Part of a baby's vacuum bellows is kept shut by clamping its rings in a stack. Two of these pieces, on opposite sides, hold three rings together. Parents fit them by hand as the child grows.

Datum: the stack's back face and the rings' outer edge.
- On each ring a lug stands 2 mm out, 5.3 mm wide. Three make 7.5 mm of length.
- The front lug has a pocket in its front face, 3.6 mm wide and 0.9 mm deep, reaching 1.1 mm out from the edge.
- On the back is a ramped nub 2.2 mm wide, from 3.9 to 6.1 mm inside the edge and 1.1 mm proud.

Load: 10 N tries to part the stack, shared by the two. No tools are allowed, and the piece must take a 0.8 mm safety cord. 200 a year.

It should go on with one thumb and not spring off under 5 N. A bracket 5.5 mm wide and 1 mm thick hooks into the front pocket and swings down, until its long leg snaps over the nub.

The rings push along the stack, against the bracket's short front leg. At worst 5 N acts at that leg's end, 2.5 mm from the middle of the bridge over the lugs, and bends the bridge with 6 x 5 x 2.5 / (5.5 x 1²) = 14 MPa, which tough resin bears. The hook, 3.2 mm wide and 0.8 mm deep, only keeps the front leg from slipping outward off the lug. The long leg has a 2.6 x 2.4 mm window for the nub. Its inner face stands 0.3 mm off the stack, so it must spring 0.8 mm. Over 8.2 mm that strains it by 3 x 1 x 0.8 / (2 x 8.2²) = 1.8%, which tough resin bears.

At the leg's end a 3 mm tab gives a fingernail a hold to release it. A 1.2 mm hole in the tab takes the cord.

Printed on its side, it has its whole profile in the layers, so the leg bends along them.

CAD program (CadQuery, mm):

```python
"""Middle clip."""

import cadquery as cq

RING_H = 29
RING_T = 2.5
FILM_T = 0.1
STACKED = 4
OUTER_RIM = 2.5
PLAY = 0.1
LUG_H = 2
CLIP_W = 5.5
CLIP_T = 1
BARB, CATCH_W, CATCH_Y, CLIP_PLAY, LEG_L, NUB_W, NUB_L, NUB_Y = 0.8, 3.2, 1.1, 0.3, 7.5, 2.2, 2.2, 11
NAIL_TAB = 3
TETHER_D = 0.8
OUTER_TOP = RING_H / 2 + FILM_T + OUTER_RIM
rings = STACKED - 1

front, back = rings * RING_T, -CLIP_PLAY
section = [
    (front, 0), (front + CLIP_T, 0), (front + CLIP_T, LUG_H + CLIP_T), (back - CLIP_T, LUG_H + CLIP_T),
    (back - CLIP_T, CLIP_T - LEG_L), (back - CLIP_T - NAIL_TAB, CLIP_T - LEG_L),
    (back - CLIP_T - NAIL_TAB, -LEG_L), (back - CLIP_T / 2, -LEG_L), (back, CLIP_T / 2 - LEG_L),
    (back, LUG_H), (front, LUG_H),
]
clip = (
    cq.Workplane("XY")
    .polyline(section).close()
    .extrude(CLIP_W / 2, both=True)
    .faces(">Y").edges("|Z").fillet(CLIP_T / 2)
)

# the hook
hook = (
    cq.Workplane("XY")
    .polyline([
        (front, CATCH_Y - CLIP_PLAY), (front - BARB / 2, CATCH_Y - CLIP_PLAY), (front - BARB, CATCH_Y / 2),
        (front - BARB, CLIP_PLAY), (front, 0),
    ])
    .close()
    .extrude(CATCH_W / 2, both=True)
)

# the window for the nub
window = (
    cq.Workplane("XY")
    .box(CLIP_T, NUB_L + 2 * PLAY, NUB_W + 4 * PLAY, centered=(False, False, True))
    .translate((back - CLIP_T, NUB_Y - OUTER_TOP - PLAY, 0))
)

tether_hole = (
    cq.Workplane("XZ", origin=(back - CLIP_T - NAIL_TAB / 2, -LEG_L, 0))
    .circle(TETHER_D / 2 + 2 * PLAY)
    .extrude(-CLIP_T)
)

result = clip.union(hook).cut(window).cut(tether_hole)
```
